Spray must not creep under the removable nose cover of a washing drone. This seal lies between the cover's edge and the flat front of the body.

- Cover edge: 56 × 76 outside, corner radius 9, wall 2 mm.
- Gap between edge and body when screwed down: 2.0 mm, set by four solid posts of 11 mm diameter.
- Posts, from the centre of the outline: 17 mm to either side, at 25 mm below and 4 mm above.
- The body's face and the cover's edge are sintered nylon, slightly rough.
- The cover comes off for service and goes back on the same seal.
- IP55; 60 needed a year.

Rough nylon needs a seal that fills its grain under light pressure, and closed-cell foam does that without soaking up water. I cut it from 3 mm sheet. The posts stop the cover at 2 mm, so the foam is squeezed by a third whoever tightens the screws.

The outside follows the cover, 56 × 76 with 9 mm corners. The band is 3 mm wide, against 2 mm for the wall that presses on it. Its 50 × 70 opening passes the posts with 2.5 mm to spare at the sides. A laser cuts the ring in one piece, with no joint to leak and no die to buy.

The part in build123d (millimetres):

```python
"""Nose gasket."""

from build123d import *

GASKET = 3
GASKET_W = 3
NOSE_BASE = (56, 76)
NOSE_R = 9
CUT = Mode.SUBTRACT


def block(size, z0, z1, radius=0, at=(0, 0), plane=Plane.XY, mode=Mode.ADD):
    with BuildSketch(plane.offset(z0)) as section:
        with Locations(at):
            RectangleRounded(*size, radius) if radius else Rectangle(*size)
    extrude(section.sketch, z1 - z0, mode=mode)


def grown(size, by):
    return tuple(v + by for v in size)


with BuildPart() as gasket:
    block(NOSE_BASE, 0, GASKET, NOSE_R)
    block(grown(NOSE_BASE, -2 * GASKET_W), 0, GASKET, NOSE_R - GASKET_W, mode=CUT)

result = gasket.part
```
